Behind the door of a breaker enclosure, this cover hides the terminals and lets only the device noses through. Measure from the centre of the box and from its front plane.

- Rows at ±65 and ±195 in height. Noses are 45 high and 216 wide a row; the shoulders behind them are 53.8 back.
- Four M4 threaded seats at ±68 across and 283 up and down, 23.6 back. Each seat lies 30 degrees from horizontal and runs toward the box's middle as it goes deeper.
- The front opening is 268 x 578.
- The cover must draw straight out past the open door, whose nearest edge is 126 to the right.
- It is removed by hand for each wiring job; the row's sideways position varies by 2 or 3 mm.
- Indoors, 10,000 a year. It must be earthed through its screws.

The panel's face is 52 mm behind the front, so the shoulders stay 1 mm behind the sheet. Four windows of 222 x 46 at 130 pitch give the noses 0.5 mm above and below and 3 at each end.

At top and bottom the panel bends forward into sloping wings that lie flat on the seats. Across the wings the cover is about 574 high and passes the 578 opening. Its width is 250, which leaves about 1 mm to the open door while the cover sits central. Side flanges 31 deep stiffen the long edges.

The flanges also keep fingers out at the sides. The opening's lip ends 134 out and 16.8 back. Flanges only 14 deep would end 125 out and 38.8 back, and a finger would slip through the 24 mm between them and round to the terminals. At 31 deep they end 21.8 back; with the short slots below, that leaves 11 mm at most between flange and lip, and it stays clear of the lock's cam, 19.9 back. Their ends follow the slope of the wings, as square ends would leave up to 19 mm open beside them.

Slots of 5.5 x 4.5 in the wings let the cover shift 0.75 mm either way, while their 4.5 width holds it up the slope. They are plain slots, so the screws come right out. Longer slots could set the cover to suit the devices, but 3 mm to the right it would stand 2 mm past the door's edge and wouldn't draw straight out. So the windows take up the 3 mm with the cover central, and at the end of its slots the cover reaches 125.75, still inside the door's 126.

I punch the blank in 0.76 mm DC01 on the turret press and fold it on the brake, with the windows well away from the bends. It is powder coated; serrated screws cut through the coat for the earth contact.

The model, in OpenSCAD:

```openscad
// Dead front. Its origin is at the box's centre, on the panel's back face, 52.76 behind the box's front plane;
// y points up and z out toward the door.

$fn = 96;
eps = 0.01;

HEIGHT = 620;
T = 0.76;
BEND = 2 * T;  // outside radius; the inside radius is one thickness throughout
MID = T / 2;
RELIEF = BEND + 0.5;  // at the corners, between wings and side flanges
RIM = 14;
RECESS = 16;
LIP = 7;
ROWS = 4;
ROW_PITCH = 130;
WINDOW_W = 222;  // DIN 43880: twelve modules, nose 45 high; 3 at each end for the row's sideways position
WINDOW_H = 46;
COVER_W = 250;
COVER_Y = 52;
COVER_FLANGE = 31;  // keeps fingers from passing between it and the opening's lip
SLOPE = 30;
TAB_X = 68;
TAB_ROOT = RIM + LIP + 1.1;
WING_EDGE = 1.5;  // up the seats' slope from its front end
SCREW_ALONG = 8.5;
COVER_SLOT_L = 5.5;  // short, so that the cover always clears the open door
COVER_SLOT_W = 4.5;

// Depth behind the box's front, and height from its bottom (or down from its top), of a point up the seats' slope,
// or off it toward the door; the seats' faces lie MID off.
function on_slope(along, off = 0) = [
    RECESS + MID + along * cos(SLOPE) - off * sin(SLOPE),
    TAB_ROOT + along * sin(SLOPE) + off * cos(SLOPE)
];

// Middle line of a sheet with both edges bent up, from its outside sizes.
function channel(width, left, right, t = T) =
    let (x = (width - t) / 2)
    [[-x, left], [-x, t / 2], [x, t / 2], [x, right]];

WING_Y = on_slope(WING_EDGE, T)[0];
WING_Z = on_slope(WING_EDGE, T)[1];
WING_DEPTH = COVER_Y + T - WING_Y;
PANEL_H = HEIGHT - 2 * (WING_Z + (WING_DEPTH - MID) * tan(SLOPE));
WING_W = COVER_W - 2 * RELIEF;
COVER_FLANGE_L = PANEL_H - 2 * BEND;
COVER_ACROSS = channel(COVER_W, COVER_FLANGE, COVER_FLANGE);
COVER_ALONG = [[WING_Z - HEIGHT / 2, WING_DEPTH], [-PANEL_H / 2, MID], [PANEL_H / 2, MID],
               [HEIGHT / 2 - WING_Z, WING_DEPTH]];

function heading(p, q) = atan2(q[1] - p[1], q[0] - p[0]);
function to_right(angle) = [sin(angle), -cos(angle)];

// One face of a sheet, off to the right of its middle line; all bends turn left with radius r.
function sheet_face(line, r, off) =
    let (last = len(line) - 1)
    [
        line[0] + off * to_right(heading(line[0], line[1])),
        for (i = [1 : last - 1])
            let (
                h = heading(line[i - 1], line[i]),
                turn = heading(line[i], line[i + 1]) - h,
                centre = line[i] - r * tan(turn / 2) * [cos(h), sin(h)] - r * to_right(h),
                steps = ceil($fn * turn / 360)
            )
            for (k = [0 : steps]) centre + (r + off) * to_right(h + turn * k / steps),
        line[last] + off * to_right(heading(line[last - 1], line[last]))
    ];

// The section of a bent sheet about its middle line.
module sheet_section(line, t = T) {
    outside = sheet_face(line, 1.5 * t, t / 2);
    inside = sheet_face(line, 1.5 * t, -t / 2);
    polygon(concat(outside, [for (i = [len(inside) - 1 : -1 : 0]) inside[i]]));
}

module slot(length, width) {
    hull()
        for (s = [-1, 1])
            translate([s * (length - width) / 2, 0])
                circle(d = width);
}

// The flanges from the side: square at their bends, then spreading with the wings.
module flange_outline() {
    top = COVER_FLANGE + eps;
    end = COVER_FLANGE_L / 2;
    tip = end + (top - BEND) * tan(SLOPE);
    polygon([[-end, -eps], [end, -eps], [end, BEND], [tip, top], [-tip, top], [-end, BEND]]);
}

module cover() {
    screw = on_slope(SCREW_ALONG, T);

    difference() {
        union() {
            rotate([90, 0, 90])
                linear_extrude(height = WING_W, center = true)
                    sheet_section(COVER_ALONG);
            intersection() {
                rotate([90, 0, 0])
                    linear_extrude(height = HEIGHT, center = true)
                        sheet_section(COVER_ACROSS);
                rotate([90, 0, 90])
                    linear_extrude(height = 2 * COVER_W, center = true)
                        flange_outline();
            }
        }

        for (i = [0 : ROWS - 1])
            translate([-WINDOW_W / 2, (i - (ROWS - 1) / 2) * ROW_PITCH - WINDOW_H / 2, -eps])
                cube([WINDOW_W, WINDOW_H, T + 2 * eps]);

        // plain slots give the cover a little play sideways; its screws come out to free it
        for (s = [-1, 1])
            translate([0, s * (HEIGHT / 2 - screw[1]), COVER_Y + T - screw[0]])
                rotate([s * (90 - SLOPE), 0, 0])
                    for (x = [-TAB_X, TAB_X])
                        translate([x, 0, 0])
                            linear_extrude(height = 2 * T, center = true)
                                slot(COVER_SLOT_L, COVER_SLOT_W);
    }
}

cover();
```
